- Passes the load of one machine corner from a welded steel base into an M24 levelling stud.
- Above it lies the 5 mm base plate, with a 26 mm hole on the stud's axis. The plate's underside is the datum.
- A rib, 5 mm thick and 45 mm deep, meets the boss from one side, with its end 25 mm from the stud's axis.
- From below, an M24 nut, 36 mm across flats, locks against the boss. Its face must lie 45 mm under the datum.
- Load: 2.5 kN along the stud, and 350 N m of bending in an overload.
- 800 pieces a year, joined permanently to plate and rib.

The plate alone would give the stud less than two turns of thread. A round boss, 50 mm in diameter and 45 mm long, gives 15 turns of M24 × 3. Its length also spreads the stud's bending over the whole depth of the base.

It is S235 because it is welded to plate and rib. Bright bar already has the right outside, so the lathe only faces both ends, drills and taps. There is no shoulder or flange: the full 45 mm fills the space between plate and lock nut.

The 50 mm diameter leaves a 13 mm wall round the thread. It also gives the nut a complete seat, since a nut of 36 mm across flats measures about 42 mm over its corners. The rib meets the plain round side, so the boss can be welded in at any angle.

The model, in build123d:

```python
"""Base boss. The lock nut's face is at z = 0, and the datum, the plate's underside, at z = 45."""

from build123d import *

STUD_D = 24
BASE_Z0, BASE_Z, BASE_T = 140, 190, 5
RIM_H = BASE_Z - BASE_T - BASE_Z0
BASE_BOSS_D = 50
LOW = (Align.CENTER, Align.CENTER, Align.MIN)


def barrel(d, z0, z1, places=((0, 0, 0),), mode=Mode.ADD):
    """A cylinder from z0 to z1 along the z axis of each place."""
    with Locations(*[(p if isinstance(p, Location) else Pos(*p)) * Pos(0, 0, min(z0, z1)) for p in places]):
        Cylinder(d / 2, abs(z1 - z0), align=LOW, mode=mode)


def bore(d, z0, z1, places=((0, 0, 0),)):
    barrel(d, z0, z1, places, Mode.SUBTRACT)


with BuildPart() as part:
    barrel(BASE_BOSS_D, 0, RIM_H)
    bore(STUD_D, 0, RIM_H)

result = part.part
```
